The cups of a panel lifter float up and down on steel stems. This piece guides one stem in its eye. Heights are from the eye's underside.
- The stem is 14 mm thick, stainless, and must be able to tilt 4° either way.
- The eye has an 18 mm reamed bore, 5 mm high, with a soft buffer directly above it.
- A coil spring round the stem, 24 mm outside and 20.4 mm inside, pushes up against the eye with 25 to 75 N. It must stay centred and must not wear the eye.
- The cup's plate hangs 28.5 mm below and has to stop after rising 15 mm.
- Rain and grit; no regular greasing.

Quantity: 960 a year.

Running dry on stainless steel in the wet points to acetal, and a round part of this size is turned from bar.

The seat is 18.1 mm for a light press in the 18 mm bore, and it ends at 4.5 mm, just short of the buffer. A flange 26 mm wide and 1.5 mm thick takes the spring. Below it a 19.5 mm spigot centres the coils and reaches down 13.5 mm, so the rising plate meets it after exactly 15 mm.

A long close bore would stop the tilt. Only the top 6 mm guides the stem. This land is bored to 14.6 mm, because pressing the bush into the eye closes it by about 0.1 mm, to 14.5 mm. Half a millimetre of play over that length allows about 4.4°. A land bored to 14.5 mm would keep only 0.4 mm in the eye, which allows about 3.6°, short of the 4° needed. Further down the bore opens to 16.5 mm, which the tilted stem just clears at the lower end. Spigot, land and relief come from one chucking, and the seat from the other side.

The part in CadQuery (millimetres):

```python
"""Guide bush. The spring bears on its flange and keeps it in the eye; its lower end stops the cup's rise.

Only the short land at its top guides the stem, so that the stem can tilt."""

import cadquery as cq

AXLE_H = 68
FLOAT = 15
EYE_T = 15
EYE_BORE = 18
CUP_H = 32
UNDER_EYE = AXLE_H - EYE_T / 2 - CUP_H
POCKET_DEPTH = 10
BUSH_D, BUSH_BORE, BUSH_FLANGE_D, BUSH_FLANGE_T = EYE_BORE + 0.1, 14.6, 26, 1.5  # the press in the eye closes the bore to 14.5
BUSH_SPIGOT_D, BUSH_RELIEF_D = 19.5, 16.5
BUSH_UP, BUSH_DOWN = EYE_T - POCKET_DEPTH - 0.5, UNDER_EYE - FLOAT


def half_section(*points):
    """An outline of (radius, z) to revolve about Z."""
    return cq.Workplane("XZ").polyline(points).close()


bore, relief, seat, flange, spigot = BUSH_BORE / 2, BUSH_RELIEF_D / 2, BUSH_D / 2, BUSH_FLANGE_D / 2, BUSH_SPIGOT_D / 2
bush = half_section((bore, BUSH_UP), (seat - 0.5, BUSH_UP), (seat, BUSH_UP - 1), (seat, 0), (flange, 0), (flange, -BUSH_FLANGE_T), (spigot, -BUSH_FLANGE_T),
                    (spigot, -BUSH_DOWN), (relief, -BUSH_DOWN), (relief, -BUSH_FLANGE_T - 1), (bore, -BUSH_FLANGE_T)).revolve(360, (0, 0, 0), (0, 1, 0))

result = bush
```
